- Job: close the slot in a floor robot's bumper through which infrared obstacle sensors and dock receivers look. It should look dark from outside.
- Datum: the robot's vertical centre axis, and depths below its top face.
- Bumper: PC-ABS, wall 2.5 mm thick. Its outer face has a radius of 165.9 mm at depth 15 and 166.1 mm at depth 29.
- Slot: depth 15 to 29 mm, round the nose, ending 154 mm left and right of the centreline.
- Behind it, a fixed baffle reaches 156 mm ahead of the axis at the nose. The bumper moves back 4 mm in a collision.
- Load: a furniture edge may press on it with 100 N.
- Indoor dust, wet cloths.
- 200,000 a year.

The window must pass infrared, hide what is behind it and survive knocks. Polycarbonate with an infrared-passing dark pigment does all three, and it welds to the PC-ABS bumper. One injection-moulded arc serves every sensor.

The front band is 13.8 mm high, 0.1 mm clear of the slot above and below, and flush with the bumper's face. Behind the 2.5 mm wall the section widens to 17.8 mm, so a 1.5 mm thick flange overlaps the wall by 1.9 mm along both long edges. That overlap is the weld land. If 100 N falls on 20 mm of length, the weld carries 100 / (2 × 20 × 1.9) = 1.3 MPa.

The total thickness is 4 mm. At the nose the inner face lies at about 162 mm, or 158 mm with the bumper pushed in, 2 mm clear of the baffle. The window goes in from behind.

The model, in CadQuery:

```python
"""Bumper window. The dark band that the infrared sensors look through

It is drawn upside down: z is the depth below the robot's top face and grows toward the floor. The robot's centre axis is x = y = 0, and +y points to its nose.
"""

import cadquery as cq

BUMPER_R = 166.5
LEDGE = 60
WALL = 2.5
DRAFT = 0.6
RIM = LEDGE - WALL
WINDOW_X, WINDOW_Z = 154, (15, 29)


def bumper_face(z):
    return BUMPER_R - (RIM - z) * 0.7 / 52


top, bottom = WINDOW_Z[0] + 0.1, WINDOW_Z[1] - 0.1
corners = [(0, top), (0, bottom), (WALL, bottom), (WALL + 0.05, bottom + 2), (WALL + 1.5, bottom + 2), (WALL + 1.5, top - 2), (WALL, top - 2), (WALL, top)]

band = (
    cq.Workplane("XZ")
    .polyline([(bumper_face(z) - depth, z) for depth, z in corners])
    .close()
    .revolve(360, (0, 0, 0), (0, 1, 0))
)
front = (
    cq.Workplane("XY", origin=(0, 0, bottom + 2))
    .center(0, (59 + 200) / 2)
    .rect(2 * (WINDOW_X - 0.1), 200 - 59)
    .extrude((top - 2) - (bottom + 2), taper=DRAFT)
)
window = band.intersect(front)

result = window
```
